Each of the 12 slots in a small 200 V motor's stator needs insulation between the enamelled wire and the bare steel, at winding temperatures near 100 °C; that makes 120,000 pieces a year. The core is 27.3 mm long with a 27 mm bore, and a 2 mm insulator covers each end. Its teeth are 3.5 mm wide and 30 degrees apart; along a tooth's centre line the slot runs from 14.6 to 20.3 mm from the axis, with 0.3 mm corner radii, and opens to the bore through a 2.2 mm mouth. A winding needle must still lay 0.3 mm wire through that mouth, and about 2 mm of surface is wanted between wire and steel.

The liner must cover the slot's whole wall and take little room from the copper. A PET film 0.35 mm thick does that. It is creased along seven lines and cut to length, so one strip makes every piece.

From the mouth it runs behind one tooth's tip, up that tooth, across the slot's back and down the next. The back has a crease in its middle, because the slot is pointed there.

Both edges turn out through the mouth and stop 13.6 mm from the axis, 0.1 mm short of the bore. These lips give the path along the surface that a liner ending behind the tips would lack. They leave 1.5 mm of the mouth open for the needle.

The length is 31.3 mm, so the film reaches through both 2 mm end insulators and no steel shows at the joint.

CAD program (FreeCAD, mm):

```python
"""Slot liner."""

import FreeCAD as App
import Part
from FreeCAD import Vector
from math import cos, radians, sin


def mirrored(half):
    return [*half, *((x, -y) for x, y in reversed(half))]


SLOTS, SHEETS, SHEET_T = 12, 78, 0.35  # the stack is gauged to the nearest sheet
STACK, SLOT_ANGLE = SHEETS * SHEET_T, 360 / SLOTS
TOOTH_W = 3.5
TOOTH_TIP = 14.6
SLOT_BACK = 20.3
SLOT_MOUTH = 2.2
LINER_T, LINER_R, LINER_LIP = 0.35, 0.2, 13.6  # its lips line the slot's mouth: 2 mm from wire to bare iron
INSULATOR_T = 2


def along_slot(u, across):
    """How far out a slot is at that distance across from its middle line, level with u on the tooth beside it."""
    return (u - across * sin(radians(SLOT_ANGLE / 2))) / cos(radians(SLOT_ANGLE / 2))


LINER_FROM, LINER_SIDE, LINER_BACK, LINER_MOUTH = TOOTH_TIP + LINER_T / 2, (TOOTH_W + LINER_T) / 2, SLOT_BACK - LINER_T / 2, (SLOT_MOUTH - LINER_T) / 2
TO_TOOTH = App.Rotation(Vector(0, 0, 1), -SLOT_ANGLE / 2)
LINER_PATH = mirrored([(LINER_LIP, -LINER_MOUTH), (along_slot(LINER_FROM, LINER_MOUTH), -LINER_MOUTH),
                       *(tuple(TO_TOOTH.multVec(Vector(u, LINER_SIDE, 0)))[:2] for u in (LINER_FROM, LINER_BACK))])
LINER_PATH[4:4] = [(along_slot(LINER_BACK, 0), 0)]
LINER_L = STACK + 2 * INSULATOR_T


def left_of(a, b):
    """The unit vector to the left of the way from a to b."""
    d = (b - a).normalize()
    return Vector(-d.y, d.x, 0)


def strip(path, radius, width):
    """A flat strip of that width along a path, whose corners are rounded to radius on the middle line."""
    edges = []
    at = path[0] - left_of(path[0], path[1]) * (width / 2)
    # up one side and back down the other
    for way in (path, path[::-1]):
        start = way[0] + left_of(way[0], way[1]) * (width / 2)
        edges.append(Part.LineSegment(at, start).toShape())
        at = start
        for before, corner, after in zip(way, way[1:], way[2:]):
            n1, n2 = left_of(before, corner), left_of(corner, after)
            turn = 1 if n1.cross(n2).z > 0 else -1
            middle = (n1 + n2).normalize()
            centre = corner + middle * (turn * radius / middle.dot(n1))
            r = turn * radius - width / 2  # negative where the centre is on the right
            a, m, b = (centre - n * r for n in (n1, middle, n2))
            edges.append(Part.LineSegment(at, a).toShape())
            edges.append(Part.Arc(a, m, b).toShape())
            at = b
        end = way[-1] + left_of(way[-2], way[-1]) * (width / 2)
        edges.append(Part.LineSegment(at, end).toShape())
        at = end
    return Part.Face(Part.Wire(edges))


profile = strip([Vector(x, y, 0) for x, y in LINER_PATH], LINER_R + LINER_T / 2, LINER_T)

result = profile.extrude(Vector(0, 0, LINER_L))
Part.show(result)
```
